A benchtop syringe pump of up to 5 kg stands on four of these feet, so we need 4,000 a year. Heights are in mm above the bench.

The foot seats against the pump's floor at 13.5, in a flat round recess 25 across. An M4 screw on the foot's axis holds it, through a flanged steel sleeve. The sleeve is 8 across and runs from 13.5 down to 10; its flange, 12 across, ends at 9. The screw's head, 7 across and 4 high, lies under the flange. The screw is tightened from below, and must come up tight on the sleeve without crushing the foot. The head must never touch the bench.

Users press a switch on the pump's side with 5 N, and the pump must not slide. The bench may be wet with water, 70% ethanol or dilute bleach. Room: 5 to 40 °C.

Grip and a soft stand call for an elastomer, and TPE can be injection moulded in quantity. The pump's 5 kg puts 49 / 4 = 12 N on each foot. The ring that touches the bench has about 130 mm², so the pressure is only 0.09 MPa.

The foot is a cup, open downward. Its top is a 4 mm web with an 8.2 mm bore for the sleeve. The sleeve leaves 3.5 mm between floor and flange, so the web is squeezed by 0.5 mm and sits firmly, while the screw tightens on steel.

The hollow is 14 mm across at the web and 15 mm at the mouth, which clears the 12 mm flange. The screw's head ends 5 mm above the bench.

Outside, the foot tapers from 24 to 22.6 mm for release from the mould. It has 0.5 mm of room all round in its recess. The lower edge is rounded to 1.5 mm.

The part in build123d (millimetres):

```python
"""Foot."""

from build123d import *

MID_Z = 138.5
COVER_H = 250
FLOOR_Z = MID_Z - COVER_H / 2
FOOT_D, FOOT_WEB = 24, 4
SLEEVE_D = 8


def turned(*points):
    """Revolves an outline of (radius, z) about z."""
    with BuildPart() as part:
        with BuildSketch(Plane.XZ):
            with BuildLine():
                Polyline(*points, close=True)
            make_face()
        revolve(axis=Axis.Z)
    return part.part


bore = SLEEVE_D / 2 + 0.1
with BuildPart() as foot:
    add(turned((bore, FLOOR_Z), (FOOT_D / 2, FLOOR_Z), (FOOT_D / 2 - 0.7, 0), (7.5, 0), (7, FLOOR_Z - FOOT_WEB), (bore, FLOOR_Z - FOOT_WEB)))
    fillet(foot.faces().sort_by(Axis.Z)[0].outer_wire().edges(), 1.5)

result = foot.part
```
